We need a lid for the electronics trough of a mini quadcopter. Heights are from the ground, x and y from the aircraft's centre, in mm, nose at -y.

The trough's rim is at z 14.2, 22.8 wide inside and 24.8 outside. Bosses at (±8.5, ±51.6) end at the rim and have 1.1 bores for 1.4 x 5 screws. Beyond y ±58.7 the room is only 16.4 wide, and ends at y ±64.3. Wires reach z 18.6, though none of these comes within 15 mm of y 0; propeller blades pass over the sides at z 24.

Your part also has to:
- keep two O-rings down in open saddles at (±6.85, -59.2), pressing their tops from z 10.3 to 10.1
- guide a 3.4 plunger at (0, 0), and stop its 5.4 collar at z 24.7, against a hard thumb
- squeeze a 4 mm foam by a quarter onto a sensor at (6.2, 0), top z 16.5
- clear a 3 mm light in the tail at z 14.2

Quantity: 200,000 a year.

The foam sets the ceiling: 16.5 + 3 = z 19.5. With a 1 mm wall the top is at z 20.5, well under the blades. ABS, injection moulded, gives a stiff lid that keeps these heights, and its sides lean 3° for release.

The body is 24.6 mm wide, and narrows to a 15.8 mm tongue at each end to fit the tighter room. Keys at y ±43 reach 1.5 mm into the trough and centre the lid with about 0.1 mm of play a side. The screw heads sink into wells with seats at z 15.3, which leaves 3.9 mm of thread in the bosses.

Two fingers reach down from the ceiling to z 10.1, 0.2 mm onto the rings, so no separate clamp is needed.

The plunger's guide is a tube up to z 24.7, with a bore of 3.8 mm below a chamfered mouth. Its top face is the collar's stop. Two ribs under the ceiling and two on top, right above these, lead a press from there to the side walls. A hard thumb's 50 N in the middle of the 22 mm span bends the lid with 50 x 22 / 4 = 275 N mm. The lower ribs alone, with 30 mm of the ceiling's length, have a section modulus of 3.0 mm³, so the stress would be about 90 MPa, twice the 45 MPa at which ABS yields. The upper ribs are joined to the tube, 0.9 mm wide at the root, 3 mm tall and run from side to side. They raise the section modulus to 7.8 mm³ and bring the stress down to about 35 MPa, and at z 23.5 they stay under the blades.

The part in FreeCAD (millimetres):

```python
"""Hull cover."""

import math
import FreeCAD as App
import Part
from FreeCAD import Vector

SIZE = 130
LEAN = 3
WALL, DRAFT, FINE, FIT = 1.1, 1, 0.6, 0.2  # FINE: the draft of ribs, bosses and bores; FIT: the play between mouldings
CLEAR_D = 1.6
WELL_D = 3.2
LEAD = 0.3
DECK = 14.2
PIVOT_Y = -59.2
PIVOT_Z = 8
SLOT_HALF = 6.2
TRUNNION_D = 2.6
TRUNNION_END = 7.5
RING_CORD = 1
RING_SQUEEZE = 0.2
SADDLE_D = TRUNNION_D + 2 * (RING_CORD - RING_SQUEEZE)
COVER_TOP, COVER_T, COVER_HALF, COVER_END, TONGUE_HALF, TONGUE_END = 20.5, 1, 12.3, 58.5, 7.9, 63.2
COVER_SCREW, COVER_SEAT, COVER_KEY_Y, COVER_RIB_Y = (8.5, 51.6), DECK + WALL, 43, 3.2
CEILING = COVER_TOP - COVER_T
PLUNGER_D = 3.4
GUIDE_TOP = 24.7
LED_D, LED_Y = 3, 60.4
HALF = SIZE / 2
FOUR = [(-1, -1), (1, -1), (1, 1), (-1, 1)]


def slope(angle):
    return math.tan(math.radians(angle))


def four(x, y, z=0):
    """A place in each quarter of the plan."""
    return [Vector(sx * x, sy * y, z) for sx, sy in FOUR]


def block(x0, x1, y0, y1, root, tip, draft=FINE):
    """A rib or pocket of that plan at height root, drawn in toward height tip."""
    d = abs(tip - root) * slope(draft)
    wires = []
    for z, inset in ((root, 0), (tip, d)):
        a, b, c, e = x0 + inset, x1 - inset, y0 + inset, y1 - inset
        wires.append(Part.makePolygon([Vector(a, c, z), Vector(b, c, z), Vector(b, e, z), Vector(a, e, z), Vector(a, c, z)]))
    return Part.makeLoft(wires, True, True)


def peg(d, root, tip, draft=FINE, flare=0):
    """A boss or bore about z, d across at height root and drawn in toward tip; flare chamfers its root."""
    way, r0 = Vector(0, 0, math.copysign(1, tip - root)), d / 2
    height = abs(tip - root)
    r1 = r0 - height * slope(draft)
    start = Vector(0, 0, root)
    body = Part.makeCone(r0, r1, height - flare, start + way * flare, way)
    if flare:
        body = body.fuse(Part.makeCone(r0 + flare, r0, flare, start, way))
    return body


def light_way():
    """The status light's hole, half in the hull and half in what closes it."""
    return Part.makeCylinder((LED_D + FIT) / 2, 6, Vector(0, LED_Y + 1, DECK), Vector(0, 1, 0))


def fillet_top(body, z, radius):
    """Round all the edges that lie at height z."""
    edges = [e for e in body.Edges if abs(e.CenterOfMass.z - z) < 1e-4]
    return body.makeFillet(radius, edges)


def cover_outside():
    body = block(-COVER_HALF, COVER_HALF, -COVER_END, COVER_END, DECK, COVER_TOP, LEAN)
    tongue = block(-TONGUE_HALF, TONGUE_HALF, -TONGUE_END, TONGUE_END, DECK, COVER_TOP, LEAN)
    return fillet_top(body.fuse(tongue).removeSplitter(), COVER_TOP, COVER_T + 0.4)


def cover_room():
    room = block(COVER_T - COVER_HALF, COVER_HALF - COVER_T, COVER_T - COVER_END, COVER_END - COVER_T, DECK, CEILING, LEAN)
    tongue = block(COVER_T - TONGUE_HALF, TONGUE_HALF - COVER_T, COVER_T - TONGUE_END, TONGUE_END - COVER_T, DECK, CEILING, LEAN)
    return fillet_top(room.fuse(tongue).removeSplitter(), CEILING, 0.4)


def cover_well():
    return peg(WELL_D - 0.1, COVER_TOP, COVER_SEAT)


def make_hull_cover():
    inside = COVER_HALF - COVER_T
    cover = cover_outside().cut(cover_room())

    details = []
    for way in (-1, 1):
        # screw well, and a key that centres the cover in the hull
        details.append(block(COVER_SCREW[0] - 2.5, inside + 0.3, way * COVER_SCREW[1] - 2.5, way * COVER_SCREW[1] + 2.5, CEILING + 0.2, DECK))
        key = [(inside - 1.1, CEILING + 0.2), (inside - 1, DECK - 1.5), (inside - 0.4, DECK - 1.5), (inside, DECK - 0.8), (inside + 0.1, CEILING + 0.2)]
        profile = Part.Face(Part.makePolygon([Vector(x, -HALF, z) for x, z in key + key[:1]]))
        bar = profile.extrude(Vector(0, SIZE, 0))
        details.append(bar.common(block(0, HALF, way * COVER_KEY_Y - 0.6, way * COVER_KEY_Y + 0.6, COVER_TOP, DECK - 2)))
    # finger that keeps the camera's ring in its saddle
    details.append(block(SLOT_HALF + 0.15, TRUNNION_END, PIVOT_Y - 1.25, PIVOT_Y + 1.25, CEILING + 0.2, PIVOT_Z + SADDLE_D / 2))
    details += [d.mirror(Vector(0, 0, 0), Vector(1, 0, 0)) for d in details]
    cover = cover.multiFuse(details).removeSplitter()

    # guide and stop of the button's plunger, on ribs under and over the ceiling that carry a hard press to the side walls
    cover = cover.fuse(peg(PLUNGER_D + 2.7, COVER_TOP, GUIDE_TOP, DRAFT)).removeSplitter()
    for y in (-COVER_RIB_Y, COVER_RIB_Y):
        cover = cover.fuse(block(-inside - 0.2, inside + 0.2, y - 0.45, y + 0.45, CEILING + 0.2, CEILING - 1, 0)).removeSplitter()
        cover = cover.fuse(block(-inside, inside, y - 0.45, y + 0.45, CEILING + 0.2, COVER_TOP + 3, DRAFT)).removeSplitter()
    cover = cover.cut(plunger_bore())
    for place in four(*COVER_SCREW):
        cover = cover.cut(cover_well().translated(place))
        cover = cover.cut(Part.makeCylinder(CLEAR_D / 2, COVER_SEAT - DECK, place + Vector(0, 0, DECK)))
    cover = cover.cut(light_way())
    return cover.removeSplitter()


def plunger_bore():
    return peg(PLUNGER_D + 0.4, GUIDE_TOP, CEILING, flare=LEAD)


result = make_hull_cover()
Part.show(result)
```
